Connects a crank at a running robot's hip to a lever on its shin, so that the knee copies the crank's angle. The two 10 mm pins are 222 mm apart and parallel. Each end runs on a drawn needle cup, 14 mm outside and 10 mm wide, inside a fork with an 11 mm gap; in the crank's fork the floor lies 12.5 mm from the pin's centre. At the drive's peak torque with the leg straight, the rod sees 10.2 kN, as pull when the knee is driven straight and as push when it is driven to bend. It works inside a closed thigh, at every step. Two per robot make 1,200 a year.

Pull is easy to carry; push decides the section. A flat bar of 7075, 14 mm wide and 10 mm thick, buckles at π² × 71,000 × 1,167 / 222² = 16.6 kN if I count its ends as free to turn, 1.6 times the load. Direct stress in the shank is 10,200 / 140 = 73 MPa.

The thickness also equals the needle cup's width and leaves 0.5 mm on each side in the forks. The eyes are 23 mm across, which clears the fork's floor by 1 mm and leaves 4.5 mm of wall beside the bore, at 113 MPa. Radii of 12 mm lead the eyes into the shank.

Milling suits it: a plain outline from plate, with both eyes bored to 13.97 mm. A drawn cup gets its hold and its running size from that bore. Chamfers of 0.4 mm lead the cups in.

CAD program (CadQuery, mm):

```python
"""Knee rod."""

import cadquery as cq

THIGH = 222
CUP_SEAT = {12: 11.97, 14: 13.97, 32: 31.96}  # ISO 286 R6: in light alloy a drawn needle cup takes its hold and its running size from this bore
KNEE_ROD = (23, 14, 10, 14)  # eye, shank, thickness, bore

length = THIGH
sizes = KNEE_ROD

eye, shank, thick, hole = sizes
places = [(0, 0), (length, 0)]
lead = 0.4

link = (
    cq.Workplane("XY", origin=(0, 0, -thick / 2))
    .pushPoints(places)
    .circle(eye / 2)
    .extrude(thick)
    .union(cq.Workplane("XY").box(length, shank, thick, centered=(False, True, True)))
)
link = (
    link.edges("|Z")
    .filter(lambda e: abs(abs(e.Center().y) - shank / 2) < 0.01)
    .fillet(12)
)
link = (
    link.faces(">Z")
    .workplane(origin=(0, 0, 0))
    .pushPoints(places)
    .cskHole(CUP_SEAT[hole], CUP_SEAT[hole] + 2 * lead, 90)
)

result = link
```
